A table stand for a demonstration hand has a tubular forearm on a flat square plate. This part joins the two and closes the tube's foot. Datum: the plate's top face and the tube's axis, with angles anticlockwise from the palm's direction.

- The tube has a 50 mm raw drawn bore and two radial M3 screw holes, 6 mm up, at 45 and 135 degrees.
- The plate has four M3 screws on a 24 mm circle, the first at -19 degrees. They reach 5.2 mm above its face.
- A battery carrier rests on top, 12 mm up. Its three M2 screws, at (16, 8.5), (-16, 8.5) and (0, -14) mm, reach 4.4 mm down.
- The stand isn't fixed to the table and tips at 0.8 N m. This part should add at least 150 g low down.
- Indoors, dry. 300 a year.

The part has to carry threads from three sides and be heavy. A solid steel disc does both: 49.7 mm across and 12 mm high, it weighs about 180 g, where aluminium would give about 62 g and miss the 150 g asked.

It is turned from free-cutting bar and parted off, then drilled and tapped in a jig, and zinc-plated against rust. The diameter leaves 0.3 mm in the drawn bore, which isn't machined. A 0.8 mm chamfer on the upper edge leads the tube on.

The four M3 holes for the plate go right through, so they need no depth control. The M2 holes are 7 mm deep for 4.4 mm of screw. The two radial M3 holes lie at mid-height and are also 7 mm deep, which keeps them clear of the 24 mm circle. At 0.8 N m, two opposite plate screws see about 0.8 / 0.024 = 33 N, so thread strength doesn't set the height.

The model, in FreeCAD:

```python
"""Bottom plug."""

import math

import FreeCAD as App
import Part
from FreeCAD import Vector

BASE_TURN = -19
SPIGOT_D = 49.7  # slips into the drawn tube's raw bore
PLUG_H, PLUG_PCD, PLUG_SCREW_Z = 12, 24, 6
FOOT_SCREW_ANGLES = (45, 135)
RECEIVER_HOLES = [(-16, 8.5), (16, 8.5), (0, -14)]


def radial(angle, radius, z):
    a = math.radians(angle)
    return Vector(radius * math.cos(a), radius * math.sin(a), z)


plug = Part.makeCylinder(SPIGOT_D / 2, PLUG_H)
top_edges = [e for e in plug.Edges if e.CenterOfMass.z > PLUG_H - 0.01]
plug = plug.makeChamfer(0.8, top_edges)

holes = []
for i in range(4):
    holes.append(Part.makeCylinder(3 / 2, PLUG_H + 2, radial(BASE_TURN + 90 * i, PLUG_PCD / 2, -1)))
for x, y in RECEIVER_HOLES:
    holes.append(Part.makeCylinder(2 / 2, 7, Vector(x, y, PLUG_H), Vector(0, 0, -1)))
for a in FOOT_SCREW_ANGLES:
    holes.append(Part.makeCylinder(3 / 2, 7, radial(a, SPIGOT_D / 2, PLUG_SCREW_Z), radial(a, -1, 0)))

result = plug.cut(holes)
Part.show(result)
```
